Twelve of these go into each robot, 60 a year. Each ties the two thin plates of a leg together, so that they bend as one.

Datum: midway between the plates, on the line of their screw holes; x along that line, y across the gap.
- The plates' inner faces are at y = ±19. Each plate is 3 mm thick.
- Each has 2.4 mm screw holes at x = ±8, and two blind holes, 3.2 mm wide and 1.5 deep, at x = ±3, 3 mm to one side of the line.
- Screws can come only from outside the plates.

The worst place is next to the foot. There each plate can be pushed sideways by 3.88 N, 127 mm beyond the screws: 0.49 N·m, part of which folds the spacer about x. It repeats with every step. Keep it light. Indoors.

The folding moment decides the section. The spacer is a channel in sintered PA12: a base 25 mm wide and 3 thick from plate to plate, with a round tab at each screw.

A pocket 10 x 22 mm and 1.4 deep saves weight in the middle and leaves two solid rails, 7.5 x 3, from tab to tab. Less a 2.3 mm hole in each, they alone have 2 x 5.2 x 3² / 6 = 15.6 mm³. If one spacer took the whole 0.49 N·m as a fold, that would be 31 MPa, against about 48 for the material. The plates share the moment, so the real figure is lower, but repeated steps want a fatigue test.

The tabs are 3 mm thick, the length of an M2 insert. Two pegs a side, 3 mm wide and 1.2 long, enter the blind holes and keep the rims aligned. The base also has a central 8 mm hole and a grid of small ones.

The model, in build123d:

```python
"""Spacer. z = 0 is the back of its base; the line of the plates' screw holes is at z = 5.5."""

from build123d import *

M2_HOLE = 2.3
M2_SINK = 4.4
INSERT_D, INSERT_L = 3, 3  # heat-set, M2
PEG_D = 3
PEG_L = 2.5
LEAD_IN = 0.4
GRID = 8  # servos, brackets and plates share one grid of holes
SQUARE = [(a * GRID, b * GRID) for a in (1, -1) for b in (1, -1)]
CROSS = [(GRID, 0), (0, GRID), (-GRID, 0), (0, -GRID)]  # with SQUARE, the small holes of the base
CENTRE_HOLE = 8
SERVO_HALF = 16
FLANGE_EDGE = 2.5
CHANNEL_BASE, CHANNEL_HALF, TAB_R, TAB_WEB, TAB_PLAY, TAB_SINK, TAB_LEAD = 3, 12.5, 4, 2.5, 0.15, 1.5, 0.5
TAB_OUT = SERVO_HALF + CHANNEL_BASE
TAB_IN = SERVO_HALF + TAB_PLAY
SPACER_POCKET, SPACER_POCKET_H, SPACER_PEGS, SPACER_PEG_Z = (10, 22, 3), 1.4, (-3, 3), 2.5
PLATE_PEG_L = 1.2
ON_FLOOR = (Align.CENTER, Align.CENTER, Align.MIN)


def channel(start, end, tabs, base=CHANNEL_BASE, on_servo=True):
    """The blank: a base, and a pair of round tabs at each x in tabs. With on_servo=False, as here, the tabs hold inserts."""
    holes = [(x, base + FLANGE_EDGE) for x in tabs]
    with BuildPart() as blank:
        with BuildSketch(Plane.XZ) as side:
            with Locations((start, 0)):
                Rectangle(end - start, base + TAB_WEB - 0.5, align=Align.MIN)
            with Locations(*holes):
                Circle(TAB_R)
            fillet([v for v in side.vertices() if abs(v.Y - (base + TAB_WEB - 0.5)) < 0.01 and start + 1 < v.X < end - 1], 1.5)
            with Locations(*holes):
                Circle((M2_HOLE if on_servo else INSERT_D) / 2, mode=Mode.SUBTRACT)
        extrude(amount=TAB_OUT, both=True)
        with Locations((0, 0, base)):
            Box(4 * (end - start), 2 * (TAB_IN if on_servo else TAB_OUT - INSERT_L), 2 * TAB_R, align=ON_FLOOR, mode=Mode.SUBTRACT)
        chamfer(blank.edges().filter_by(Axis.X).group_by(Axis.Z)[0], 0.5)
        if on_servo:
            with BuildSketch(Plane.YZ):  # lead-in
                with Locations((0, base + FLANGE_EDGE + TAB_R)):
                    Trapezoid(2 * (TAB_IN + TAB_LEAD), 2 * TAB_LEAD, 60, rotation=180, align=(Align.CENTER, Align.MIN))
            extrude(amount=2 * (end - start), both=True, mode=Mode.SUBTRACT)
            for y in (TAB_OUT, TAB_SINK - TAB_OUT):
                with BuildSketch(Plane.XZ.offset(-y)):
                    with Locations(*holes):
                        Circle(M2_SINK / 2)
                extrude(amount=TAB_SINK, mode=Mode.SUBTRACT)
    return blank.part


def peg(d=PEG_D, length=PEG_L):
    """Stands on z = 0, with a lead-in at its tip."""
    with BuildPart() as pin:
        Cylinder(d / 2, length, align=ON_FLOOR)
        chamfer(pin.edges().sort_by(Axis.Z)[-1], LEAD_IN)
    return pin.part


with BuildPart() as spacer:
    add(channel(-CHANNEL_HALF, CHANNEL_HALF, (-GRID, GRID), on_servo=False))
    with BuildSketch(Plane.XY.offset(CHANNEL_BASE)):  # pocket in the top of the base, between two solid rails from tab to tab
        RectangleRounded(*SPACER_POCKET)
    extrude(amount=-SPACER_POCKET_H, mode=Mode.SUBTRACT)
    Hole(CENTRE_HOLE / 2)
    with Locations(*SQUARE, *CROSS):
        Hole(M2_HOLE / 2)
    with Locations(*[Pos(x, side * TAB_OUT, SPACER_PEG_Z) * Rot(-side * 90, 0, 0) for x in SPACER_PEGS for side in (1, -1)]):  # two pegs into each plate
        add(peg(length=PLATE_PEG_L))

result = spacer.part
```
